A spring balancer pulls on a robot's turret through this pin, with up to 12.6 kN, and the direction swings with every stroke of the arm.

Distances from the turret's machined seat, in mm:
- Seat: iron, about 106 across, with a bore of 50, 24 deep.
- Balancer's eye: 50 thick, its middle plane 45 out. It swings and also tilts slightly, so leave it 4 mm of air on the turret side.
- In the eye is a GE 50 spherical bearing: bore 50, inner ring 35 wide. The ring must be clamped, not turn on the pin.
- The pin has to come off without touching the turret's other parts.
- Dusty, splashed, two shifts a day. 200 a year.

The pin stands out on one side only, so it needs a wide foot. I turn it from 42CrMo4 and grind the bearing's seat; tempered steel resists fretting under a load that swings all day.

A shank of 49.96, 22 long, centres it in the turret. The flange is 104 × 16 and ends 4 mm short of the eye. Six M10 on an 80 circle hold it, with 4 × 12.6 × 45 / (6 × 80) = 4.7 kN in the worst one. Their heads are sunk 10.5, so nothing stands in the eye's way.

A 58 shoulder then sets the bearing's ring at 27.5. Where it leaves the flange it bends by 12.6 kN × 29 mm, or 19 MPa, so the size comes from the bearing and not from strength. The 50 seat ends at 62, half a millimetre inside the ring. A washer on an M12 end screw therefore clamps the ring and not the pin. A grinding wheel can't reach into a sharp corner, so the seat begins at the 58 shoulder with a relief groove, 2 wide and 0.3 deep. On the groove's floor of 49.4 the pin bends by 12.6 kN × 17.5 mm, or 19 MPa, no more than at the flange.

The part in build123d (millimetres):

```python
"""Anchor pin."""

import math
from typing import NamedTuple
from build123d import *

BALANCER_PLANE = -281
LEAD_IN = 1
SEAL_LEAD = (2, 30)              # depth and angle of the lead-in that a seal enters its bore by
LAND_START, LAND_ANGLE = {45: 41.5, 60: 56, 75: 70.5, 85: 80}, 25      # the cone that takes a land in against its seal's lip, DIN 3760: its small diameter, and its angle
SLIP = 0.04                      # off the diameter of a spigot or shank that slides in
HEADROOM = 12                    # a milled face is cleared so far above itself
PITCH = {3: 0.5, 4: 0.7, 5: 0.8, 6: 1, 8: 1.25, 10: 1.5, 12: 1.75, 16: 2, 20: 2.5, 24: 3}
TAP_DRILL = {3: 2.5, 4: 3.3, 5: 4.2, 6: 5, 8: 6.8, 10: 8.5, 12: 10.2, 16: 14, 20: 17.5, 24: 21}
CLEARANCE = {3: 3.4, 4: 4.5, 5: 5.5, 6: 6.6, 8: 9, 10: 11, 12: 13.5, 16: 17.5, 20: 23}
COUNTERBORE = {5: 10, 6: 11, 8: 15, 10: 18, 12: 20, 16: 26, 20: 33}
WAYS = {"+X": (1, 0, 0), "-X": (-1, 0, 0), "+Y": (0, 1, 0), "-Y": (0, -1, 0), "+Z": (0, 0, 1), "-Z": (0, 0, -1)}


def facing(way, x=0, y=0, z=0):
    """The plane through a point that looks that way."""
    return Plane((x, y, z), x_dir=(0, WAYS[way][0], 0) if "X" in way else (1, 0, 0), z_dir=WAYS[way])


def polar(radius, angle):
    return (radius * math.cos(math.radians(angle)), radius * math.sin(math.radians(angle)))


def bolt_circle(diameter, count, start=0):
    return [polar(diameter / 2, start + 360 * k / count) for k in range(count)]


def corners(*points):
    """The circles that round a polygon's corners (x, y, radius), taken anticlockwise."""
    circles = []
    for before, (x, y, r), after in zip(points[-1:] + points[:-1], points, points[1:] + points[:1]):
        a, b = (Vector(p[0] - x, p[1] - y).normalized() for p in (before, after))
        centre = Vector(x, y) + (a + b).normalized() * (r / math.sin(math.radians(a.get_angle(b)) / 2))
        circles.append((centre.X, centre.Y, math.copysign(r, b.cross(a).Z)))
    return circles


def oblong(x0, y0, x1, y1, r):
    return corners((x0, y0, r), (x1, y0, r), (x1, y1, r), (x0, y1, r))


def tangent(a, b):
    """The angle of the outward normal where a belt runs from circle a to circle b."""
    dx, dy = b[0] - a[0], b[1] - a[1]
    return math.degrees(math.atan2(dy, dx) - math.acos((a[2] - b[2]) / math.hypot(dx, dy)))


def belt(circles, inset=0):
    """The face inside a belt that runs anticlockwise round circles (x, y, r); it runs against those whose r is negative."""
    if len(circles) == 1:
        return Face(Wire.make_circle(circles[0][2] - inset, Plane(Vector(circles[0][:2]))))
    normals = [tangent(a, b) for a, b in zip(circles, circles[1:] + circles[:1])]
    circles, edges = [(Vector(x, y), r - inset) for x, y, r in circles], []
    for k, (centre, r) in enumerate(circles):
        sweep = (normals[k] - normals[k - 1]) % 360 - (360 if r < 0 else 0)
        arc = [centre + Vector(polar(r, normals[k - 1] + sweep * f)) for f in (0, 0.5, 1)]
        following, radius = circles[(k + 1) % len(circles)]
        edges += [Edge.make_three_point_arc(*arc), Edge.make_line(arc[2], following + Vector(polar(radius, normals[k])))]
    return Face(Wire(edges))


def prism(circles, on, length, inset=0):
    """An outline on a plane, drawn straight through that length."""
    return Solid.extrude(on * belt(circles, inset), on.z_dir * length)


class Seat(NamedTuple):
    """A milled face of diameter pad on a plane, and the bores (diameter, depth) under it. leads: the inner bores that have a lead-in of their own."""
    name: str
    plane: Plane
    pad: float
    bores: tuple = ()
    leads: tuple = ()


class Flat(NamedTuple):
    """A milled rectangular face; sunk: it is the floor of a slot so deep."""
    name: str
    plane: Plane
    length: float
    width: float
    sunk: float = 0


class Groove(NamedTuple):
    """A ring groove in a milled face."""
    name: str
    plane: Plane
    inside: float
    width: float
    depth: float


class Slot(NamedTuple):
    """A milled slot under a plane, round the circles at its two ends."""
    name: str
    plane: Plane
    ends: list
    depth: float


class Holes(NamedTuple):
    """Holes under a plane. kind: drill, ream, tap (blind) or tap through; head: a counterbore's diameter and depth."""
    name: str
    plane: Plane
    spots: list
    d: float
    depth: float
    kind: str = "drill"
    head: tuple = ()
    pitch: float = 0             # of a fine thread
    drilled: float = 0           # under a blind thread, if deeper than usual

    def places(self, rise=0):
        return [self.plane.location * Pos(x, y, rise) for x, y in self.spots]


class Round(NamedTuple):
    """A turned shape along Z from start: steps (diameter, up to z) outside and inside, and grooves (diameter, from, to). cones: each z at which a seal's land ends in its cone."""
    start: float
    outside: tuple
    inside: tuple = ()
    grooves: tuple = ()
    chamfer: float = LEAD_IN
    cones: tuple = ()


def tapped(name, plane, spots, size, grip):
    """Blind threads for screws that go in by grip."""
    return Holes(name, plane, spots, size, math.ceil(grip + 2 * PITCH[size]), "tap")


def cleared(name, plane, spots, size, depth, sunk=0):
    return Holes(name, plane, spots, CLEARANCE[size], depth, head=(COUNTERBORE[size], sunk) if sunk else ())


def tap_drill(holes):
    return holes.d - holes.pitch if holes.pitch else TAP_DRILL[holes.d]


def drilled_depth(holes):
    return holes.drilled or holes.depth + (math.ceil(2 * PITCH[holes.d]) if holes.kind == "tap" else 0)


def revolved(points):
    """A solid of revolution about Z from (radius, z) points."""
    points = [p for p, q in zip(points, points[1:] + points[:1]) if p != q]
    return Solid.revolve(Face(Wire.make_polygon([(r, 0, z) for r, z in points])), 360, Axis.Z)


def land_cone(d):
    """The drop and the length of the cone on a seal's land of that diameter."""
    drop = (d - LAND_START[round(d)]) / 2
    return drop, drop / math.tan(math.radians(LAND_ANGLE))


def contour(start, steps, chamfer, inside=False, cones=()):
    """(radius, z) along turned steps, with a chamfer or a land's cone on each corner that stands out. A step of diameter 0 is solid."""
    points, z, way = [], start, -1 if inside else 1
    for k, (d, end) in enumerate(steps):
        ends = []
        for corner, other in ((z, steps[k - 1][0] if k else None), (end, steps[k + 1][0] if k + 1 < len(steps) else None)):
            step = math.inf if other is None else way * (d - other) / 2
            size = min(chamfer, step / 2, (end - z) / 3) if step > 0.5 and d else 0
            ends.append(land_cone(d) if size and corner in cones else (size, size))
        r, ((low_drop, low_length), (high_drop, high_length)) = d / 2, ends
        points += [(r - way * low_drop, z), (r, z + low_length), (r, end - high_length), (r - way * high_drop, end)]
        z = end
    return [p for k, p in enumerate(points) if k == 0 or p != points[k - 1]]


def turn(shape):
    """Revolves a turned shape into the part being built."""
    with BuildSketch(Plane.XZ) as section:
        inside = contour(shape.start, shape.inside or ((0, shape.outside[-1][1]),), shape.chamfer, inside=True)
        Polygon(*contour(shape.start, shape.outside, shape.chamfer, cones=shape.cones), *inside[::-1], align=None)
        for d, z0, z1 in shape.grooves:
            with Locations((d / 2, z0)):
                Rectangle(d, z1 - z0, align=Align.MIN, mode=Mode.SUBTRACT)
    revolve(section.sketch, Axis.Z)


def machine(*features):
    """Cuts seats, flats, grooves, slots and holes from the part being built, in the order given."""
    for feature in features:
        if isinstance(feature, Flat):
            cutters = [prism(oblong(-feature.length / 2, -feature.width / 2, feature.length / 2, feature.width / 2, 10), feature.plane, HEADROOM + feature.sunk)]
        elif isinstance(feature, Groove):
            r, outer = feature.inside / 2, feature.inside / 2 + feature.width
            cutters = [feature.plane * revolved([(r, 1), (r, -feature.depth), (outer, -feature.depth), (outer, 1)])]
        elif isinstance(feature, Slot):
            cutters = [prism(feature.ends, feature.plane.offset(-feature.depth), feature.depth + 1)]
        elif isinstance(feature, Seat):
            points, z = [(0, HEADROOM), (feature.pad / 2, HEADROOM), (feature.pad / 2, 0)], 0
            for d, depth in feature.bores:
                lead, angle = (LEAD_IN, 45) if z == 0 else SEAL_LEAD if d in feature.leads else (0, 0)
                points += [(d / 2 + lead * math.tan(math.radians(angle)), -z), (d / 2, -z - lead), (d / 2, -depth)]
                z = depth
            cutters = [feature.plane * revolved(points + [(0, -z)])]
        else:
            r, depth = feature.d / 2, feature.depth
            head, sunk = (feature.head[0] / 2, feature.head[1]) if feature.head else (r, 0)
            points = [(0, HEADROOM), (head, HEADROOM), (head, -sunk), (r, -sunk), (r, -depth)] if feature.head else [(0, HEADROOM), (r, HEADROOM), (r, -depth)]
            if feature.kind == "tap":
                points += [(tap_drill(feature) / 2, -depth), (tap_drill(feature) / 2, -drilled_depth(feature))]
            hole = revolved(points + [(0, points[-1][1] - (feature.kind == "ream") * r / math.tan(math.radians(59)))])
            cutters = [at * hole for at in feature.places()]
        add(cutters, mode=Mode.SUBTRACT, clean=False)


BALL_JOINT = (50, 75, 35)
ANCHOR_PIN_BOLTS = bolt_circle(80, 6)
ANCHOR_FACE = -236
ELBOW_PIN_FLANGE = 16
FLUSH_HEADS = 10.5               # under the balancer's eye, which passes 4 from the flange
FOOT_JOINT_FACE = ANCHOR_FACE - BALANCER_PLANE - BALL_JOINT[2] / 2
ANCHOR_PIN = Round(-22, ((50 - SLIP, 0), (104, ELBOW_PIN_FLANGE), (58, FOOT_JOINT_FACE), (BALL_JOINT[0], FOOT_JOINT_FACE + BALL_JOINT[2] - 0.5)),
                   grooves=((BALL_JOINT[0] - 0.6, FOOT_JOINT_FACE, FOOT_JOINT_FACE + 2),))      # relief for the wheel that grinds the bearing's seat
ANCHOR_PIN_HOLES = [cleared("flange holes", facing("+Z", z=ELBOW_PIN_FLANGE), ANCHOR_PIN_BOLTS, 10, ELBOW_PIN_FLANGE + 1, sunk=FLUSH_HEADS),
                    tapped("end screw", facing("+Z", z=ANCHOR_PIN.outside[-1][1]), [(0, 0)], 12, 22)]


def lathe_piece(shape, *holes):
    with BuildPart() as piece:
        turn(shape)
        machine(*holes)
    return piece.part


result = lathe_piece(ANCHOR_PIN, *ANCHOR_PIN_HOLES)
```
